- Holds a drone's tilting camera head and its servo as one unit in the body's front wall. 30,000 a year.
- Datum: tilt axis; x sideways, y rearward, z up.
- The wall leans: its outer face is at y −0.2 for z −2.5, and y −5.4 for z 15.5. Opening: x ±16.4, z −5.9 to 8.7. 1.4 mm screws enter from the front at x ±13, z 12.
- Head: its neck is 11 wide and 7 high, and passes forward from the axis. 2 mm steel pins, pressed in from both sides, reach x ±10.2; the knurl at their inner ends is 2.16 mm across. A greased O-ring, 2 × 1 mm, sits on each pin in a recess 0.55 mm deep in the neck's side, and takes up the head's play against the bearing.
- The head tilts from level to 45° down. Pushed up by hand, it must stop before 10° above level, while its gears still mesh.
- Servo: output axis at y 11, z 0; body 16 × 8.2 mm; ears seat at x −6, with 1.4 mm screws at y 5.2 and 24.6.
- The camera's flat cable passes back under the neck.
- The head weighs under 7 g.

Gear mesh depends on the distance from tilt axis to servo. One ABS moulding carries both, so the body's tolerances don't enter, and the unit can be tried on the bench.

A 1.1 mm flange lies on the leaning wall and covers the edge of the opening. Behind it a tub, 32.4 × 14.2 mm, passes through. Two screws hold the flange at the top.

A drafted slot, 11.6 mm wide at the tilt axis, takes the neck with 0.29 mm on each side, and squeezes the O-rings from 1 mm to 0.84. Beside it are two bearings with 2.2 mm bores, into which the pins go from the sides once the head is in. The slot is open below and behind, for the gears and the flat cable.

A frame runs rearward at x −6, with a window for the servo and both screw holes. Two ribs under the tub's roof meet the neck at about 7° above level.

The mould parts along the sloping flange; slides form the bearings and the servo's window.

The part in CadQuery (millimetres):

```python
"""Camera bracket. The origin is the drone's: the tilt axis, the brief's datum, lies at y -46, z 28."""

import math
import cadquery as cq

THIN = 1.1
DRAFT = 0.8
LEAST_DRAFT = 0.55
SMALL = 1.4  # thread-forming screws
PILOT = {SMALL: 1.1}
CLEAR = {SMALL: 1.6}
CHINE = 25.5
CHIN = 43.5
HULL = [(CHINE, -46.2), (CHIN, -51.4)]  # z and y of the nose
TILT_AXIS = (-46, 28)
TRUNNION_D = 2
NECK_HALF = 5.5
NECK_R = 3.5
MODULE = 0.5
SECTOR_TEETH = 28
PINION_TEETH = 16
SERVO_Y = TILT_AXIS[0] + MODULE * (SECTOR_TEETH + PINION_TEETH) / 2
SERVO_EAR_X, SERVO_SCREWS = -6, (SERVO_Y - 5.8, SERVO_Y + 13.6)
TUB_HALF, TUB_LOW, TUB_HIGH, TUB_BACK = 16.2, 22.3, 36.5, -42.8
BRACKET_SCREW, BRACKET_SEAT = (13, 40), -52.4
TILT_STOP, STOP_RIB_X, STOP_LAND = 7, 1.4, (2.2, 4.1)  # degrees over level; where the neck lands, ahead of the axis


def tan(degrees):
    return math.tan(math.radians(degrees))


def rect(a0, a1, b0, b1):
    return [(a0, b0), (a1, b0), (a1, b1), (a0, b1)]


def prism(points, start, end, draft=DRAFT):
    """The (x, z) outline at y start, narrowing by the draft toward y end."""
    return cq.Workplane("XZ", origin=(0, start, 0)).polyline(points).close().extrude(start - end, taper=draft)


def across(points, half):
    """The (y, z) outline, straight across from x -half to half."""
    return cq.Workplane("YZ", origin=(-half, 0, 0)).polyline(points).close().extrude(2 * half)


def front_wall(z):
    """y of the sloping wall under the nose."""
    (z0, y0), (z1, y1) = HULL
    return y0 + (z - z0) * (y1 - y0) / (z1 - z0)


(y, z), gap, proud = TILT_AXIS, NECK_HALF + 0.35, THIN
flange = [(16.2, 20.8), (18, 22.6), (18.2, 42.6), (-18.2, 42.6), (-18, 22.6), (-16.2, 20.8)]
low, high = 20, CHIN

wall = across([(front_wall(low), low), (front_wall(high), high), (front_wall(high) - proud, high), (front_wall(low) - proud, low)], 20)
behind = across([(front_wall(low) - 0.5, low), (front_wall(high) - 0.5, high), (-40, high), (-40, low)], 20)
bracket = prism(flange, -56, -43, 0).intersect(wall)
bracket = bracket.union(prism(rect(-TUB_HALF, TUB_HALF, TUB_LOW, TUB_HIGH), -50, TUB_BACK).intersect(behind))
bracket = bracket.cut(prism(
    [(-13, TUB_LOW + 1), (13, TUB_LOW + 1), (15.2, 25), (15.2, 34), (13.5, TUB_HIGH - 1), (-13.5, TUB_HIGH - 1), (-15.2, 34), (-15.2, 25)],
    -52, TUB_BACK - THIN))

# the barrel that the camera turns in
cheek = (
    cq.Workplane("YZ", origin=(5, y, z)).circle(7.8 / 2).extrude(6)
    .union(prism(rect(5, 11, z - 3.95, z + 3.95), TUB_BACK, y, 0.5))
    .intersect(prism(rect(5.5, 10, z - 5, z + 5), TUB_BACK - 0.5, -51))
)
bracket = bracket.union(cheek).union(cheek.mirror("YZ"))
bracket = bracket.cut(prism(rect(-gap, gap, 19, z + 6), -52, TUB_BACK + 1, LEAST_DRAFT))

# The head's upper stop: its land lies flat on the neck, and behind that it clears the barrel
(y1, z1), (y0, z0) = [(y - ahead, z + NECK_R + 0.05 + ahead * tan(TILT_STOP + 0.5)) for ahead in STOP_LAND]
stop = across([(y0, TUB_HIGH - 0.5), (y0, z0), (y1, z1), (TUB_BACK, z1 - 0.06), (TUB_BACK, TUB_HIGH - 0.5)], gap)
for x in (STOP_RIB_X, -STOP_RIB_X):
    rib = prism(rect(x - THIN / 2, x + THIN / 2, z, TUB_HIGH), TUB_BACK, y0, LEAST_DRAFT)
    bracket = bracket.union(stop.intersect(rib))
bracket = bracket.cut(cq.Workplane("YZ", origin=(-20, y, z)).circle((TRUNNION_D + 0.2) / 2).extrude(40))

# Screw seats, and the frame that carries the servo
screws = [BRACKET_SCREW, (-BRACKET_SCREW[0], BRACKET_SCREW[1])]
seat_plane = cq.Workplane("XZ", origin=(0, BRACKET_SEAT, 0)).pushPoints(screws)
seats = seat_plane.circle(4 / 2).extrude(BRACKET_SEAT + 49).cut(behind.translate((0, 0.5, 0)))
bracket = bracket.union(seats).cut(seat_plane.circle(CLEAR[SMALL] / 2).extrude(BRACKET_SEAT + 48))

root, tip = TUB_BACK - 0.5, SERVO_Y + 15.6
frame = (
    cq.Workplane("XY", origin=(0, 0, z - 10))
    .polyline([(SERVO_EAR_X - 3.5, root), (SERVO_EAR_X, root), (SERVO_EAR_X - 0.25, tip), (SERVO_EAR_X - 3.15, tip)])
    .close()
    .extrude(20)
    .intersect(across([(root, z - 5.6), (tip, z - 5.3), (tip, z + 5.3), (root, z + 5.6)], 20))
)
boss = cq.Workplane("YZ", origin=(SERVO_EAR_X, SERVO_SCREWS[1], z)).circle(3 / 2).extrude(-0.5)
window = (
    cq.Workplane("YZ", origin=(SERVO_EAR_X - 4, 0, 0))
    .polyline(rect(SERVO_Y - 4.25, SERVO_Y + 12.05, z - 4.25, z + 4.25))
    .close()
    .extrude(5)
)
pilots = (
    cq.Workplane("YZ", origin=(SERVO_EAR_X - 4, 0, 0))
    .pushPoints([(at, z) for at in SERVO_SCREWS])
    .circle(PILOT[SMALL] / 2)
    .extrude(5)
)
bracket = bracket.union(frame).union(boss).cut(window).cut(pilots)

result = bracket
```
